Under a toy's clear dome, three small planet gears roll round a sun gear. The ring wanted here is carried round by them and drives an aerial. One per toy, 100,000 a year.

Datum: the sun's axis, and the top face of the fixed ring gear, z = 0.
- Planet pins: three, evenly spaced at 9.6 mm radius. Each has a shoulder at z = 0.2 and above it a press end, 2.5 mm long, made for a 2.5 mm hole.
- Planets: their top faces are at z = 0.
- Aerial pinion: 8 teeth, module 0.8, 20°, 23.8 mm from the axis, z = 0.5 to 3.7. It should turn six to seven times for each turn of the ring.
- A spoked wheel turns above, with its underside at z = 3.9.

The planets are the ring's only bearing. It turns at 24 rpm and sees up to 15 mN·m if a finger stops the aerial. The planets should remain visible.

At 23.8 mm centres, 51 teeth of module 0.8 mesh with the 8-tooth pinion with 0.2 mm to spare, and give 6.4:1. The ring lies from z = 0.5 to 3.5, clear of the fixed face and 0.4 mm under the spoked wheel, which keeps it from lifting.

Only three arms cross the 34.6 mm opening, so the planets stay in view. The worst torque puts 15 / (3 × 9.6) = 0.5 N on each pin. That is little, so moulding sets the arms' thickness: 2 mm, with a shallow recess on top that avoids a thick lump. They widen from 3.4 to 5.8 mm toward the rim.

Each arm ends in a 5.2 mm boss that reaches down to z = 0.2. The pin's shoulder seats on it, and the planet keeps 0.2 mm of room below it. Moulded ABS suits the slow teeth and has enough give for the pressed pins. The tooth tops are bevelled.

The model, in CadQuery:

```python
"""Carrier ring. Here z = 0 is its underside, 0.5 mm above the fixed ring gear's top face.
PLANET_Z and CARRIER_Z are heights in the toy, where that face is at 23.5."""

import math
import cadquery as cq

PLAY = 0.2  # running fits and end play
COARSE = 0.8
CARRIER_TEETH = 51
PLANETS = 3
PLANET_R = 9.6
PLANET_Z = 20.9
PLANET_W = 2.6
PLANET_PIN_SEAT = 2.5
PLANET_HUB_D = 5.2
CARRIER_Z, CARRIER_W, CARRIER_BORE = 24, 3, 34.6


def polar(radius, angle):
    return (radius * math.cos(math.radians(angle)), radius * math.sin(math.radians(angle)))


def gear(teeth, module, thinner=0.1, addendum=1, dedendum=1.25):
    """Outline of a 20 degree involute gear, with a tooth on +x; thinner is the tooth's share of the backlash."""
    pitch, pressure = module * teeth / 2, math.radians(20)
    base, tip, root = pitch * math.cos(pressure), pitch + module * addendum, pitch - module * dedendum

    def half(r):
        roll = math.acos(base / r)
        return math.degrees((math.pi / 2 - thinner / module) / teeth + math.tan(pressure) - pressure - math.tan(roll) + roll)

    middle, step = (root + tip) / 2, 360 / teeth
    profile = cq.Workplane("XY").moveTo(*polar(root, -half(root)))
    for a in (k * step for k in range(teeth)):
        profile = (
            profile.threePointArc(polar(middle, a - half(middle)), polar(tip, a - half(tip)))
            .lineTo(*polar(tip, a + half(tip)))
            .threePointArc(polar(middle, a + half(middle)), polar(root, a + half(root)))
        )
        if a < (teeth - 1.5) * step:
            profile = profile.lineTo(*polar(root, a + step - half(root)))
    return profile.close()


hub = PLANET_Z + PLANET_W + PLAY - CARRIER_Z
root = COARSE * (CARRIER_TEETH / 2 - 1.25)

sides = [(PLANET_R - 0.5, -1.7), (root - 0.6, -2.9), (root - 0.6, 2.9), (PLANET_R - 0.5, 1.7)]
stud = cq.Workplane("XY", origin=(PLANET_R, 0, hub)).circle(PLANET_HUB_D / 2).extrude(CARRIER_W - 0.8 - hub)
pocket = (
    cq.Workplane("XY", origin=(0, 0, CARRIER_W - 0.8))
    .polyline([(PLANET_R, -0.8), (root, -2.05), (root, 2.05), (PLANET_R, 0.8)])
    .close()
    .extrude(1)
)
pin_seat = cq.Workplane("XY", origin=(PLANET_R, 0, hub)).circle(PLANET_PIN_SEAT / 2).extrude(CARRIER_W - hub)
arm = (
    cq.Workplane("XY", origin=(0, 0, 1))
    .polyline(sides)
    .close()
    .extrude(CARRIER_W - 1)
    .union(stud)
    .cut(pocket)
    .cut(pin_seat)
    .faces("<Z")
    .edges(cq.selectors.RadiusNthSelector(0))
    .chamfer(0.1)
)

bevel = (
    cq.Workplane("XZ")
    .polyline([(root, CARRIER_W), (root + 2.4, CARRIER_W - 0.9), (root + 2.4, CARRIER_W)])
    .close()
    .revolve(360, (0, 0), (0, 1))
)
carrier = (
    gear(CARRIER_TEETH, COARSE, addendum=0.95)
    .moveTo(0, 0)
    .circle(CARRIER_BORE / 2)
    .extrude(CARRIER_W)
    .cut(bevel)
)
for k in range(PLANETS):
    carrier = carrier.union(arm.rotate((0, 0, 0), (0, 0, 1), k * 360 / PLANETS))

result = carrier
```
